- Joins four guide blocks and a ball-nut housing to whatever the axis moves or rests on. One design serves two places in a small mill. Datum: plate centre, y along the travel.
- Blocks: 45 mm square, at (±45, ±42), each with four M5 threads at ±16, ±15 from its centre.
- Nut housing, on the same side: M5 threads at (±16.5, 15) and (±16.5, 28).
- First place: a spindle head with a flat flange 149 x 135. Its M5 screws arrive at (±69.5, ±30). A rubber bumper on the block side takes M4 screws at (±13, −59.5).
- Second place: a flat saddle with M6 threads at (±66, ±12), screwed from the block side.
- Both have seats for 5 mm dowels at (±62, 0).
- Loads: 1.4 kN screw thrust, 4.2 kN at peak; up to 500 N on a block.
- 40 a year.

Two hole patterns in one plate cost less than two plates at this volume, so I mill one 6061 plate with both and anodise it black. All holes are cut in one set-up, because blocks, nut and dowels must agree; the plate is then faced to thickness.

The mating flange lies flat on the upper face, so the 20 screws into blocks and housing must sit below it. A 5.5 mm counterbore hides the 5 mm head of an M5 screw. At 10 mm thickness, 4.5 mm remains under the head. A block's 500 N is only 125 N on each of its screws.

The blocks cover 135 x 129 mm. The plate is 135 long, and 150 wide to give the M5 threads at ±69.5 some edge. The M6 heads for the saddle fit in the 39 mm gap between the blocks. The dowels are pressed into 4.97 mm holes.

The model, in build123d:

```python
"""Carriage plate, for the spindle head and for the saddle. The guide blocks lie on z = 0."""

from build123d import *

def grid(xs, ys):
    return [(x, y) for y in ys for x in xs]


def both(size):
    return (-size, size)


CLEARANCE = {3: 3.4, 4: 4.5, 5: 5.5, 6: 6.6, 8: 9}
COUNTERBORE = {3: 6, 5: 9.5, 6: 11}
SINK = 7  # usual depth of a counterbore
DOWEL_TIGHT = 4.97
RAIL_X = 45
BLOCK_HOLES = grid(both(16), both(15))
BLOCKS = grid(both(RAIL_X), both(42))
DECK_BLOCK_HOLES = [(x + a, y + b) for x, y in BLOCKS for a, b in BLOCK_HOLES]
HOUSING_AT = -5  # its flange face from the middle of the carriage
HOUSING_HOLES = grid(both(16.5), (20, 33))
DECK_HOUSING_HOLES = [(x, y + HOUSING_AT) for x, y in HOUSING_HOLES]
CARRIAGE_W, CARRIAGE_L, CARRIAGE_T, CARRIAGE_R, CARRIAGE_SINK = 150, 135, 10, 1, 5.5
CARRIAGE_HEAD_HOLES = grid(both(69.5), both(30))
CARRIAGE_SADDLE_HOLES = grid(both(66), both(12))
CARRIAGE_DOWELS = grid(both(62), [0])
BUFFER_L = 16
BUFFER_HOLES = grid(both(13), [0])
BUFFER_AT = (BUFFER_L - CARRIAGE_L) / 2  # the bumper's middle, flush with the plate's end; only the spindle head's plate carries one
DECK_BUFFER_HOLES = [(x, BUFFER_AT) for x, _ in BUFFER_HOLES]


def top(z):
    return Plane.XY.offset(z)


def drill(face, points, d, depth):
    with Locations(face), Locations(*points):
        Hole(d / 2, depth)


def counterbore(face, points, size, sink=SINK):
    with Locations(face), Locations(*points):
        CounterBoreHole(CLEARANCE[size] / 2, COUNTERBORE[size] / 2, sink)


with BuildPart() as plate:
    with BuildSketch():
        RectangleRounded(CARRIAGE_W, CARRIAGE_L, CARRIAGE_R)
    extrude(amount=CARRIAGE_T)
    face = top(CARRIAGE_T)
    counterbore(face, DECK_BLOCK_HOLES + DECK_HOUSING_HOLES, 5, CARRIAGE_SINK)
    drill(face, DECK_BUFFER_HOLES, 4, CARRIAGE_T)  # M4 through
    drill(face, CARRIAGE_HEAD_HOLES, 5, CARRIAGE_T)  # M5 through
    drill(face, CARRIAGE_SADDLE_HOLES, CLEARANCE[6], CARRIAGE_T)
    drill(face, CARRIAGE_DOWELS, DOWEL_TIGHT, CARRIAGE_T)

result = plate.part
```
